- Sits beside a track tensioner's ball joint, one on each side, on an M4 bolt that crosses between two frame plates.
- The plates' inner faces are 28 mm apart. The joint's ball stands midway and is 12 mm long, with flat end faces 6.2 mm across and a 4 mm bore.
- The joint's housing is 5 mm thick and swings round the ball's middle.
- The tensioner loads the ball with up to 420 N across the bolt.
- The bolt clamps plates, sleeves and ball together with about 3 kN.
- Mud, snow and water.
- Four to a vehicle, 200 a year.

Half of what the ball leaves free is (28 - 12) / 2 = 8 mm, and that is the length. Two sleeves and the ball then also hold the plates at their distance.

The bolt alone couldn't carry the tensioner: 420 N in the middle of 28 mm bends it with 2.9 N m, about 1,000 MPa in an M4 core. Clamped between sleeves, it works with them as one thick pin. With 7.5 mm outside and a 4.1 mm bore, that moment gives about 80 MPa.

The outside is also larger than the ball's 6.2 mm face, so the whole face bears. There 3 kN presses with about 175 MPa, which 6061-T6 takes. The sleeve is turned from bar, chamfered 0.3 mm and anodised.

The part in FreeCAD (millimetres):

```python
"""Tension sleeve."""

import FreeCAD as App
import Part
from FreeCAD import Vector

LINK_HALF = 6
FRAME_IN = 14

outside, bore, length = 7.5, 4.1, FRAME_IN - LINK_HALF
edge = 0.3

sleeve = Part.makeCylinder(outside / 2, length)
rims = [e for e in sleeve.Edges if isinstance(e.Curve, Part.Circle)]
sleeve = sleeve.makeChamfer(edge, rims)
sleeve = sleeve.cut(Part.makeCylinder(bore / 2, length + 2, Vector(0, 0, -1)))

result = sleeve
Part.show(result)
```
